A spindle carriage has to rise 2 mm and sink 4 mm in a cleanroom, without sliding guides. Two equal, parallel leaves, 102 mm apart in height, guide it from a fixed post. Design the leaf; at two a unit we need 120 a year.

Distances run from the row of dowels on the carriage toward the post:
- Carriage: two 3 mm dowels, 52 mm apart; M3 threads on the centre line and 16 mm to each side. Its clamp ends at 6 mm and takes a leaf up to 64 mm wide. At the upper leaf, a shoulder stands 6.5 mm behind the dowels.
- Post: clamp from 86 mm; at 92 mm, two 3 mm dowels, 34 mm apart, and M3 threads on the centre line and 10 mm to each side. The post is 44 mm wide. At the upper leaf, it has a shoulder at 99 mm.
- A 2 mm hexagon key must pass through the leaf at 43 mm, on the centre line.

In the crate, at 20 g, the 20 N carriage rests on a stop 97 mm from the spindle and pushes the lower leaf lengthwise with 400 x 97 / 102 = 380 N. A separate stop catches sideways shocks.

The leaf must bend easily up and down, yet not buckle when pushed from the end. Clamped at both ends, a plain strip 0.3 mm thick and 44 mm wide would buckle at 4π² x 190,000 x 0.099 / 80² = 116 N, less than a third of the load. Both edges are therefore folded 6 mm high over the middle 68 mm, which raises that to an estimated 540 N. Only 6 mm at each clamp is left to bend.

The two hinges are 74 mm apart, so 4 mm of drop turns each by 0.054 rad. That gives 190,000 x 0.3 x 0.054 / 12 = 260 MPa on average, and an estimated 310 MPa at the clamp. Hard 301 spring strip yields at 965 MPa.

It is laser cut and folded, with an inside radius of 1.2 mm, as hard strip cracks in tight bends. The four dowel holes are reamed to 3.01 mm in one jig. Both leaves are then equally long, and the spindle stays upright. The screw holes are 3.4 mm, so they do not fight the dowels. A 4 mm hole passes the key.

The part in CadQuery (millimetres):

```python
"""Flexure. A leaf that bends at both clamps; its folded edges keep the middle from buckling.

X runs from the spindle's axis toward the post, with the carriage's row of dowels at x = 54. Z points down.
"""

import cadquery as cq


def mirrored(half):
    return half + [(u, -v) for u, v in half[::-1]]


CLEAR = {2.5: 2.9, 3: 3.4, 4: 4.5, 5: 5.5}
HOUSING_BACK = 60
ACCESS_D = 4
FLEXURE_THICK = 0.3
FLEXURE_HINGE = 6  # the length that bends at each clamp; between them both edges are folded
FOLD_HALF = 25
FOLD_HIGH = 6
FOLD_RADIUS = 4 * FLEXURE_THICK
FOLD_ROOT = FOLD_HALF - FOLD_RADIUS - FLEXURE_THICK
CLAMP_WIDE = 12
WIDE_HALF = 32
POST_HALF = 22
POST_FRONT = 140
FOLD_SPAN = (HOUSING_BACK + FLEXURE_HINGE, POST_FRONT - FLEXURE_HINGE)
MOVING_SCREWS = [(HOUSING_BACK - CLAMP_WIDE / 2, y) for y in (-16, 0, 16)]
MOVING_DOWELS = [(HOUSING_BACK - CLAMP_WIDE / 2, y) for y in (-26, 26)]
FIXED_SCREWS = [(POST_FRONT + CLAMP_WIDE / 2, y) for y in (-10, 0, 10)]
FIXED_DOWELS = [(POST_FRONT + CLAMP_WIDE / 2, y) for y in (-17, 17)]
LEAF_DOWEL_D = 3
LEAF_HOLE = LEAF_DOWEL_D + 0.01
STOP_X = 97


def at_corners(*corners):
    """Picks the upright edges at corners (x, y) and at their mirror images (x, -y)."""
    def picked(edge):
        c = edge.Center()
        return any(abs(c.x - x) < 0.01 and abs(abs(c.y) - y) < 0.01 for x, y in corners)
    return picked


t = FLEXURE_THICK
(start, stop), tab = FOLD_SPAN, HOUSING_BACK - 2
back, front = HOUSING_BACK - CLAMP_WIDE, POST_FRONT + CLAMP_WIDE

folds = (
    cq.Workplane("YZ", origin=(start, 0, 0))
    .moveTo(0, 0)
    .lineTo(FOLD_ROOT, 0)
    .tangentArcPoint((FOLD_HALF, FOLD_RADIUS + t), relative=False)
    .lineTo(FOLD_HALF, FOLD_HIGH)
    .lineTo(FOLD_HALF - t, FOLD_HIGH)
    .lineTo(FOLD_HALF - t, FOLD_RADIUS + t)
    .tangentArcPoint((FOLD_ROOT, t), relative=False)
    .lineTo(0, t)
    .close()
    .extrude(stop - start)
    .mirror("XZ", union=True)
)

leaf = (
    cq.Workplane("XY")
    .polyline(mirrored([(back, WIDE_HALF), (tab, WIDE_HALF), (tab, POST_HALF), (start, POST_HALF),
                        (start, FOLD_ROOT), (stop, FOLD_ROOT), (stop, POST_HALF), (front, POST_HALF)]))
    .close()
    .extrude(t)
    .edges("|Z")
    .filter(at_corners((back, WIDE_HALF), (tab, WIDE_HALF), (start, POST_HALF), (stop, POST_HALF), (front, POST_HALF)))
    .fillet(1)
    .edges("|Z")
    .filter(at_corners((tab, POST_HALF)))
    .fillet(2)
)

result = (
    leaf.union(folds)
    .pushPoints(MOVING_SCREWS + FIXED_SCREWS)
    .circle(CLEAR[3] / 2)
    .cutThruAll()
    .pushPoints(MOVING_DOWELS + FIXED_DOWELS)
    .circle(LEAF_HOLE / 2)
    .cutThruAll()
    .pushPoints([(STOP_X, 0)])  # for the stop screws' key
    .circle(ACCESS_D / 2)
    .cutThruAll()
)
```
